Lower half of a toy robot's head, 60,000 a year. Datum: middle of the seam with the upper half; depths are downward.
- Outline: continues the upper half, 116 mm wide at the seam and 123 over the ears, 31 deep.
- Neck: a 32 mm ball centred 21.2 deep and 3 forward, on a 25 mm stem that tilts 15° each way. It must not pull out at 90 N.
- A clamp plate presses the ball down. It rests 13.4 deep on four points, ±18.4 across and ±10.6 fore and aft of the ball, with 2.3 × 8 screws from above. Friction of 0.6 N m passes through it.
- Turn: two teeth on the ball, one fore and one aft, reach 20 from its axis, 18.2 to 21.2 deep. They end the turn at 45° each way against the clamp's supports, so that the wires in the neck can't be wound up.
- Upper half: four bosses, 5 mm across, end 13 above the seam at ±38 across, 26 forward and 12 back; 2.3 × 8 screws from below.
- Eyes: two discs, 44.6 × 1.5 mm, centred on the seam at ±31, front faces 50.8 forward, seen through 36 mm openings.
- Rear cover: meets it 24 back; two 2.3 mm screws at ±16, 23.4 deep.

A head pulled upward must carry the ball with it, so I seat the ball in the floor and not in a snap ring. The floor is nearly 5 mm thick there. Its mouth, 14.7 mm in radius, clears the tilted stem and still stands 1.3 mm inside the ball's 16. The seat's band projects about 47 mm², so 90 N gives 1.9 MPa.

The clamp's four posts are the weak part: they are slender, take the friction sideways and stop the ball's teeth at the end of the turn. A web joins each pair, a rib ties each post to the ball's seat, and a gusset braces it outward.

ABS, moulded with 1.8 mm walls and slides at front and rear. The half grooves for the eye discs are open toward the seam, so the core forms them. They trap the discs once the halves close, and the eyes need no screws.

The screws to the upper half sit deep in tubes that rise through the seam. Sockets at their ends locate the upper half's bosses.

CAD program (CadQuery, mm):

```python
"""Head bottom. Drawn upside down, as it is moulded: z is the depth under the seam, and -y is forward."""

import cadquery as cq
from math import atan2, copysign, cos, degrees, pi, radians, sin, tan

WALL = 1.8
DRAFT = 0.6  # degrees, on bosses, ribs and bores
PILOT = 1.8
CLEAR = 2.6
BOSS = 5
WELL, WELL_OUT = 5.2, 8.2  # tubes that sink a screw's head
EYE_Z = 130.6
HEAD_Y, HEAD_HALF_W, HEAD_HALF_H, HEAD_FRONT, HEAD_REAR = -6, 58, 31, 37, 52
HEAD_BACK_Y = 24  # where the white back begins
EYE_X, EYE_FRONT, RIM_R, EYE_R = 31, -53, 26.5, 18.1
WHITE_Y, WHITE_R, WHITE_T = -49.3, 22.3, 1.5
EAR_X, EAR_Y, EAR_L, EAR_H = 61.6, -11, 17, 6.5
PAD_Y = -7
HEAD_SCREWS, HEAD_JOINT = [(sx * 38, y) for sx in (-1, 1) for y in (-26, 12)], 13
BACK_SCREW_X, BACK_SCREW_Z = 16, 23.4
NECK_Y = -3
NECK_R = 12
NECK_FLOOR = 3
BALL_Z = 109.4
BALL_R = 16
NECK_TILT = 15
BALL_FOOT = (BALL_R ** 2 - (NECK_R + 0.5) ** 2) ** 0.5  # so far under its centre the ball meets the neck
CLAMP_X = 18.4
CLAMP_Y = 10.6
CLAMP_Z = 7.8
CLAMP_SCREWS = [(sx * CLAMP_X, sy * CLAMP_Y) for sx in (-1, 1) for sy in (-1, 1)]
SIDES = (-1, 1)


def group(shapes):
    """Several shapes on one stack, to join or cut in one go."""
    return cq.Workplane().newObject(shapes)


def block(x0, x1, y0, y1, z0, z1):
    return cq.Solid.makeBox(abs(x1 - x0), abs(y1 - y0), abs(z1 - z0), cq.Vector(min(x0, x1), min(y0, y1), min(z0, z1)))


def rod(start, way, length, d, d_end=None):
    start, way = cq.Vector(*start), cq.Vector(*way)
    if d_end:
        return cq.Solid.makeCone(d / 2, d_end / 2, length, start, way)
    return cq.Solid.makeCylinder(d / 2, length, start, way)


def post(x, y, root, tip, d, draft=DRAFT):
    """A boss or core pin along z, d across at its tip and wider toward its root."""
    length = abs(tip - root)
    return rod((x, y, tip), (0, 0, root - tip), length, d, d + 2 * length * tan(radians(draft)) if draft else None)


def pin(x, y, z0, z1, d):
    return post(x, y, z0, z1, d, 0)


def pad(x, y, root, tip, w, l, r=0.0, draft=1.0):
    """A rib or pocket along z, w by l at its tip and wider toward its root."""
    grow = abs(tip - root) * tan(radians(draft))
    ends = []
    for z, more in ((tip, 0), (root, grow)):
        wire = cq.Workplane(origin=(x, y, z)).rect(w + 2 * more, l + 2 * more).val()
        ends.append(wire.fillet2D(r + more, wire.Vertices()) if r else wire)
    return cq.Solid.makeLoft(ends, True)


def turned(points, at=cq.Plane.XY()):
    """Radius, height and, if given, an edge radius at each corner, revolved about the plane's z."""
    face = cq.Face.makeFromWires(cq.Wire.makePolygon([cq.Vector(p[0], 0, p[1]) for p in points], close=True))
    for p in points:
        if len(p) > 2:
            corner = cq.Vector(p[0], 0, p[1])
            face = face.fillet2D(p[2], [min(face.Vertices(), key=lambda v: (v.Center() - corner).Length)])
    return cq.Workplane("XZ", obj=face).revolve(360, (0, 0, 0), (0, 1, 0)).val().moved(cq.Location(at))


def oval(z, half_w, front, rear, fullness, y=0):
    """A closed curve between an ellipse (fullness 2) and a rectangle."""
    points = []
    for k in range(32):
        c, s = sin(k * pi / 16), cos(k * pi / 16)
        r = (abs(c) ** fullness + abs(s) ** fullness) ** (-1 / fullness)
        points.append(cq.Vector(-half_w * r * c, y + (rear if s > 0 else front) * r * s, z))
    return cq.Wire.assembleEdges([cq.Edge.makeSpline(points, periodic=True, parameters=list(range(33)))])


def head_skin(inset=0.0):
    """Half the head, from a little beyond its seam to its crown."""
    rows = []
    for k in range(-1, 12):
        c, s = cos(radians(6.6 * k)), sin(radians(6.6 * k))
        r = (c ** 2.5 + abs(s) ** 2.5) ** -0.4
        z, deep = (HEAD_HALF_H - inset) * r * s / 0.98, (1 - abs(r * s) ** 3.5) ** (1 / 3.5)
        lean = z * tan(radians(1.2))
        rows.append(oval(z, (HEAD_HALF_W - inset) * r * c - lean, (HEAD_FRONT - inset) * deep - lean, (HEAD_REAR - inset) * deep - lean, 4.5 - k / 8, HEAD_Y))
    return cq.Solid.makeLoft(rows)


def eye_plane(side, y=0):
    return cq.Plane(origin=(side * EYE_X, y, 0), xDir=(0, 0, -1), normal=(0, -1, 0))


def barrel(side):
    f = -EYE_FRONT
    return turned([(0, 23), (25.4, 23), (25.1, 35.4), (24.2, 36.4), (24, f - 7.5), (RIM_R - 0.1, f - 5, 1), (RIM_R, f, 1.4),
                   (24, f, 0.5), (23.5, f - 0.8), (23, f, 0.5), (0, f)], eye_plane(side))


def barrel_room(side):
    """The barrel's bore, with the groove that traps the eye white."""
    back, front, f = -WHITE_Y - 0.1, -WHITE_Y + WHITE_T + 0.1, -EYE_FRONT
    return turned([(0, 22), (22.3, 22), (22.2, back - 2.6), (20.2, back - 1.6), (20.2, back - 0.3), (WHITE_R + 0.25, back), (WHITE_R + 0.25, front),
                   (EYE_R, front + 0.4), (EYE_R, f - 1.2), (EYE_R + 1.2, f), (EYE_R + 1.2, f + 1), (0, f + 1)], eye_plane(side))


def ear(side, inset=0.0):
    tab = pad(side * (EAR_X - 5.9), EAR_Y, -2, EAR_H - inset, 11.8 - 2 * inset, EAR_L - 2 * inset, 0 if inset else 1.5)
    if not inset:
        tab = cq.Workplane(obj=tab).faces(">Z").edges().fillet(1).val()
    return tab


def head_outside():
    inner = head_skin(0.35)
    line = [block(side * 26, side * 70, PAD_Y - 0.4, PAD_Y + 0.4, 3, 40).cut(inner) for side in SIDES]
    return (
        cq.Workplane(obj=head_skin())
        .cut(group(line))  # panel line round the head
        .union(group([barrel(side) for side in SIDES] + [ear(side) for side in SIDES]))
        .intersect(block(-80, 80, -70, HEAD_BACK_Y, 0, 50))
    )


def head_room():
    return (
        cq.Workplane(obj=head_skin(WALL))
        .union(group([barrel_room(side) for side in SIDES] + [ear(side, WALL) for side in SIDES]))
        .cut(group([pad(side * BACK_SCREW_X, HEAD_BACK_Y, 34, BACK_SCREW_Z - 3, 5.8, 17) for side in SIDES]))  # bosses for the back
    )


def back_pilots():
    return [rod((side * BACK_SCREW_X, HEAD_BACK_Y, BACK_SCREW_Z), (0, -1, 0), length, d) for side in SIDES for length, d in ((7.2, PILOT), (0.9, 4.2))]


def ear_dimples():
    return [rod((side * (EAR_X - 0.8), PAD_Y, 0), (side, 0, 0), 2, 2.4, 4.4) for side in SIDES]


def head_wells():
    return [post(x, y, 35, WALL - HEAD_JOINT, WELL) for x, y in HEAD_SCREWS]


def socket_mouth():
    """Radius and depth under the ball's centre of the cone that meets the neck at full tilt."""
    r, c, s = NECK_R + 0.54, cos(radians(NECK_TILT)), sin(radians(NECK_TILT))
    return [(r * c + down * s, down * c - r * s) for down in (BALL_FOOT, BALL_FOOT + 6)]


def tubes(root):
    return [post(x, y, root, -HEAD_JOINT - 1, WELL_OUT) for x, y in HEAD_SCREWS]


centre, (lip, edge) = EYE_Z - BALL_Z, socket_mouth()

room = (
    head_room()
    .cut(group(tubes(35) + [post(0, NECK_Y, 35, centre + 5, 2 * BALL_R + 2.4, 3), post(0, NECK_Y, 35, HEAD_HALF_H - NECK_FLOOR, 2 * BALL_R + 8, 45)]))
    .cut(group([pad(side * (CLAMP_X + 1.5), NECK_Y, 35, centre - CLAMP_Z + 0.5, 1.5, 2 * CLAMP_Y, 0, DRAFT) for side in SIDES]))  # a web between each pair of posts
)
for x, y in CLAMP_SCREWS:  # posts, each tied to the ball's seat and gusseted outward
    slope = block(-30, 30, -30, 30, -1.5, -20).moved(cq.Location((x, 0, centre - CLAMP_Z), (0, 1, 0), -copysign(55, x)))
    gusset = pad(x + copysign(4.5, x), NECK_Y + y, 35, centre - CLAMP_Z + 0.5, 7, 1.5, 0, DRAFT).cut(slope)
    rib = pad(BALL_R + 2.5, 0, 35, centre + 5, 5, 3).moved(cq.Location((0, NECK_Y, 0), (0, 0, 1), degrees(atan2(y, x))))
    room = room.cut(group([post(x, NECK_Y + y, 35, centre - CLAMP_Z, BOSS), rib, gusset]))

seat = (
    cq.Workplane(obj=cq.Solid.makeSphere(BALL_R + 0.03, cq.Vector(0, 0, 0), cq.Vector(0, 0, 1), 0, 90, 360))
    .union(group([turned([(0, lip[1]), lip, edge, (0, edge[1])])]))
    .translate((0, NECK_Y, centre))
)

shell = (
    head_outside()
    .union(group(tubes(5)))
    .cut(room)
    .cut(group(head_wells()))
    .cut(group([post(x, y, -HEAD_JOINT - 1, -HEAD_JOINT, BOSS + 0.15, 15) for x, y in HEAD_SCREWS]))  # sockets that locate the top
    .cut(group([pin(x, y, -20, 0, CLEAR) for x, y in HEAD_SCREWS]))
    .cut(seat)  # the ball's seat
    .cut(group([post(x, NECK_Y + y, centre - CLAMP_Z, centre + 5, PILOT - 0.15) for x, y in CLAMP_SCREWS]))
    .cut(group(back_pilots() + ear_dimples()))
)

result = shell
```
